This hollow spindle carries a robot's wrist and rolls it. Distances run back from the wrist's seat, in mm.

- Wrist: bore 68, 5 deep; ten M6 threads and a 6 mm pin on a 96 circle.
- Seal for an 80 shaft at 13 to 23; its fixed housing ends at 13.
- Bearings 70 x 100 x 16 at 26 to 42 and 48 to 64, then a loose spacer, and an M70 x 2 lock nut at 80 to 92.
- Drive tube with 36 spline teeth of module 1.5, 57 over the tips, at 116 to 142. It enters blind with 0.06 play, which must then vanish.
- A clamp ring, bore 62, is available at 118 to 142.

Shafts up to 41 thick turn inside. Peak torque is 660 N m; the payload bends the spindle with 370 N m. We need 1,500 a year.

Everything from the seal to the clamp slides on from the tail, so the diameters only grow toward the wrist: 62, 65, 70, 76, 80 and a 112 mm flange. It is turned from C45, with the seal's track hardened and ground together with the bearing seat and spigot.

To lose the spline's play, two crossed 2 mm slits, 48 mm deep, split the tail into four fingers that the clamp ring squeezes on to the tube. Ahead of the spline a finger is 3.5 mm thick and about 46 mm wide. At 660 N m each carries 5.4 kN, or 33 MPa in shear. A cone at the mouth picks up the tube.

The bore widens to 58 mm past the spline. Under the bearings, 370 N m gives 21 MPa.

The flange is 12 mm thick with sunk screw heads, as the fixed housing ends 1 mm behind it. The spigot is 4.5 mm long in a 5 mm bore, so the flange alone seats.

The part in CadQuery (millimetres):

```python
"""Spindle. Its z runs toward the wrist, whose seat lies at z = 876; what is so far back from the seat lies at 876 less that distance, and the tail ends at z = 730."""

import math
import cadquery as cq

LEAD_IN = 0.5  # chamfer on bores, spigots and shaft ends
SLIP = 0.04  # comes off a spigot that slides into its bore
CLEARANCE = {6: 6.6}
COUNTERBORE = {6: 11}

FOREARM = 1016
PRESS = 0.02
SPINDLE_END, SPINDLE_FACE = 730, FOREARM - 140
TAIL_D, TAIL_END, SLIT, SLIT_L = 62, 782, 2, 48
CLAMP_START, CLAMP_END = SPINDLE_END + 4, SPINDLE_END + 28
SPLINE = (1.5, 36, 0.06)  # module, count, backlash
TUBE_END = SPINDLE_END + 30
SCREW_SEAT = SPINDLE_FACE - 6
FLANGE_BACK = SPINDLE_FACE - 12
SPIGOT_END = SPINDLE_FACE + 4.5  # stays clear of the floor in the wrist body, so that the flange alone seats

# (diameter, z)
OUTSIDE = [
    (TAIL_D - SLIP - 2 * LEAD_IN, SPINDLE_END), (TAIL_D - SLIP, SPINDLE_END + LEAD_IN), (TAIL_D - SLIP, CLAMP_END),
    (65 - 2 * LEAD_IN, CLAMP_END), (65, CLAMP_END + LEAD_IN), (65, TAIL_END),
    (70 - 2 * LEAD_IN, TAIL_END), (70, TAIL_END + LEAD_IN),
    (70, 797), (66.5, 797), (66.5, 801), (70, 801), (70, 850),
    (76 - 2 * LEAD_IN, 850), (76, 850 + LEAD_IN), (76, 852),
    (80 - 2 * LEAD_IN, 852), (80, 852 + LEAD_IN), (80, FLANGE_BACK),
    (112 - 2 * LEAD_IN, FLANGE_BACK), (112, FLANGE_BACK + LEAD_IN),
    (112, SPINDLE_FACE - LEAD_IN), (112 - 2 * LEAD_IN, SPINDLE_FACE),
    (68 - SLIP, SPINDLE_FACE), (68 - SLIP, SPIGOT_END - LEAD_IN), (68 - SLIP - 2 * LEAD_IN, SPIGOT_END),
]
INSIDE = [
    (58.5, SPINDLE_END), (51, CLAMP_START),
    (51, TUBE_END + 2 - LEAD_IN), (51 + 2 * LEAD_IN, TUBE_END + 2),
    (58, TUBE_END + 2), (58, SPIGOT_END - LEAD_IN), (58 + 2 * LEAD_IN, SPIGOT_END),
]


def flank(teeth, thicker=0):
    """(radius, angle from the tooth's middle) up one flank, along the involute."""
    m, count, backlash = teeth
    pressure = math.radians(20)
    pitch = m * count / 2
    base, root = pitch * math.cos(pressure), pitch - 1.25 * m

    def half(r):
        roll = math.acos(min(1, base / r))
        return (math.pi * m / 2 - backlash + thicker) / (2 * pitch) + math.tan(pressure) - pressure - math.tan(roll) + roll

    return [(r, half(r)) for r in (root + 0.3 * m, pitch, pitch + m)]


def spline_bore(spline):
    """Corners of a broached spline; it is tight on the flanks of a shaft that is given no play."""
    m, count, _ = spline
    step, (foot, pitch, tip) = 2 * math.pi / count, flank(spline, -PRESS)
    arc = cq.Edge.makeThreePointArc(*[cq.Vector(r * math.cos(t), r * math.sin(t), 0) for r, t in (foot, pitch, tip)])
    middle = [arc.positionAt(s) for s in (0.25, 0.5, 0.75)]
    up = [(foot[0] - 0.2 * m, foot[1] + 0.003), *[(p.Length, math.atan2(p.y, p.x)) for p in middle], (tip[0] + 0.13 * m, tip[1])]
    tooth = [(r, -t) for r, t in up] + up[::-1]
    return [(r * math.cos(k * step + t), r * math.sin(k * step + t)) for k in range(count) for r, t in tooth]


spindle = (
    cq.Workplane("XZ")
    .polyline([(d / 2, z) for d, z in OUTSIDE + INSIDE[::-1]])
    .close()
    .revolve(360, (0, 0), (0, 1))
)

broach = (
    cq.Workplane("XY", origin=(0, 0, SPINDLE_END))
    .polyline(spline_bore(SPLINE))
    .close()
    .extrude(SPIGOT_END - SPINDLE_END)
)
spindle = spindle.cut(broach)

for size in ((2 * TAIL_D, SLIT), (SLIT, 2 * TAIL_D)):
    spindle = spindle.cut(cq.Workplane("XY", origin=(0, 0, SPINDLE_END)).box(*size, 2 * SLIT_L))

sinks = (
    cq.Workplane("XY", origin=(0, 0, FLANGE_BACK))
    .polarArray(48, 18, 360, 10)
    .circle(COUNTERBORE[6] / 2)
    .extrude(SCREW_SEAT - FLANGE_BACK)
)
holes = (
    cq.Workplane("XY", origin=(0, 0, SCREW_SEAT))
    .polarArray(48, 18, 360, 10)
    .circle(CLEARANCE[6] / 2)
    .extrude(SPINDLE_FACE - SCREW_SEAT)
)
pin = cq.Workplane("XY", origin=(-48, 0, SPINDLE_FACE)).circle(3).extrude(-13)

# A drilled zero mark; those of two links lie in line when their axis stands at 0.
mark = cq.Workplane("YZ", origin=(56, 0, SPINDLE_FACE - 6)).circle(1.5).extrude(-2)

result = spindle.cut(sinks).cut(holes).cut(pin).cut(mark)
```
